Each drive wheel of a household robot needs a grippy tread that does not creep round or walk off its hub. The hub's rim is 55 mm in diameter and 18 mm wide, and tapers by 0.6 degrees from its middle to both edges; six round keys of 2.4 mm diameter lie along it, centred 27.2 mm from the axis, and a bead of 1.2 mm radius stands 0.7 mm out round its middle. With the axle 32.5 mm above the floor, the tyre carries 15 N, passes peaks of 0.5 N m, and has to climb 8 mm sills and run smoothly on hard floors. We need 200,000 a year, fitted by hand without glue.

Grip on a sill's edge calls for a soft material with blocks that can hook on. I use TPE, moulded like the other plastics, with no curing.

The outside is 65 mm, to suit the axle's height. Blocks 2 mm high stand in two rows of 18, half a pitch apart. Each block covers 54 % of the pitch, so one row always bridges the other's gaps and the wheel does not rumble.

The inside copies the rim at 99 % of its diameter, so the tyre sits stretched. Grooves take the six keys: 0.5 N m at 27.5 mm is 18 N, or 3 N on each. A groove round the middle takes the bead and stops sideways creep. It is an undercut in the mould, but only 0.7 mm deep, so the soft tyre can be stripped off its core. About 3.3 mm of material remains under the blocks, and 2.1 mm over the keys.

The part in FreeCAD (millimetres):

```python
"""Tyre. Two rows of blocks, half a pitch apart."""

import math
import FreeCAD as App
import Part
from FreeCAD import Vector

DRAFT = 0.6
TYRE_D = 65
TYRE_W = 18
RIM_D = 55
LUGS = 18
TREAD = 2

BEAD_R, BEAD_H = 1.2, 0.7  # round the middle of the rim: it keeps the tyre from walking off sideways


def polar(r, angle, z=0):
    return Vector(r * math.cos(math.radians(angle)), r * math.sin(math.radians(angle)), z)


def drafted(r, x=0):
    """Two cones that have radius r at the middle of the tyre and narrow toward its sides."""
    h = TYRE_W / 2
    r_end = r - h * math.tan(math.radians(DRAFT))
    return [Part.makeCone(r_end, r, h, Vector(x, 0, 0)),
            Part.makeCone(r, r_end, h, Vector(x, 0, h))]


def tyre_seat(d):
    """The rim with its keys, drafted both ways from the bead."""
    parts = drafted(d / 2)

    # The key starts on the -x side, so that its seam lies inside the rim
    key = drafted(1.2, -(RIM_D / 2 - 0.3))
    for a in range(0, 360, 60):
        parts += [half.rotated(Vector(0, 0, 0), Vector(0, 0, 1), a) for half in key]

    # Outer half of the bead's round section
    x, z = d / 2 + BEAD_H - BEAD_R, TYRE_W / 2
    low, high = Vector(x, 0, z - BEAD_R), Vector(x, 0, z + BEAD_R)
    section = Part.Wire([
        Part.Arc(low, Vector(x + BEAD_R, 0, z), high).toShape(),
        Part.LineSegment(high, low).toShape(),
    ])
    bead = Part.Face(section).revolve(Vector(0, 0, 0), Vector(0, 0, 1), 360)
    return parts[0].multiFuse(parts[1:] + [bead])


def groove(a, z0, z1):
    """The gap between the block at angle a and the next one in its row."""
    start = polar(r - TREAD, a + 0.31 * pitch, z0)
    end = polar(r - TREAD, a + 0.69 * pitch, z0)
    # The flanks run on a little past the tread
    start_out = start + (polar(r, a + 0.27 * pitch, z0) - start) * 1.2
    end_out = end + (polar(r, a + 0.73 * pitch, z0) - end) * 1.2
    wire = Part.Wire([
        Part.Arc(start, polar(r - TREAD, a + pitch / 2, z0), end).toShape(),
        Part.LineSegment(end, end_out).toShape(),
        Part.LineSegment(end_out, start_out).toShape(),
        Part.LineSegment(start_out, start).toShape(),
    ])
    return Part.Face(wire).extrude(Vector(0, 0, z1 - z0))


r, pitch = TYRE_D / 2, 360 / LUGS
grooves = []
for row, (z0, z1) in enumerate(((0, TYRE_W / 2), (TYRE_W / 2, TYRE_W))):
    for k in range(LUGS):
        grooves.append(groove(pitch * (k + row / 2), z0, z1))

tyre = Part.makeCylinder(r, TYRE_W).cut(grooves)
tyre = tyre.cut(tyre_seat(0.99 * RIM_D))  # stretched onto the rim

result = tyre
Part.show(result)
```
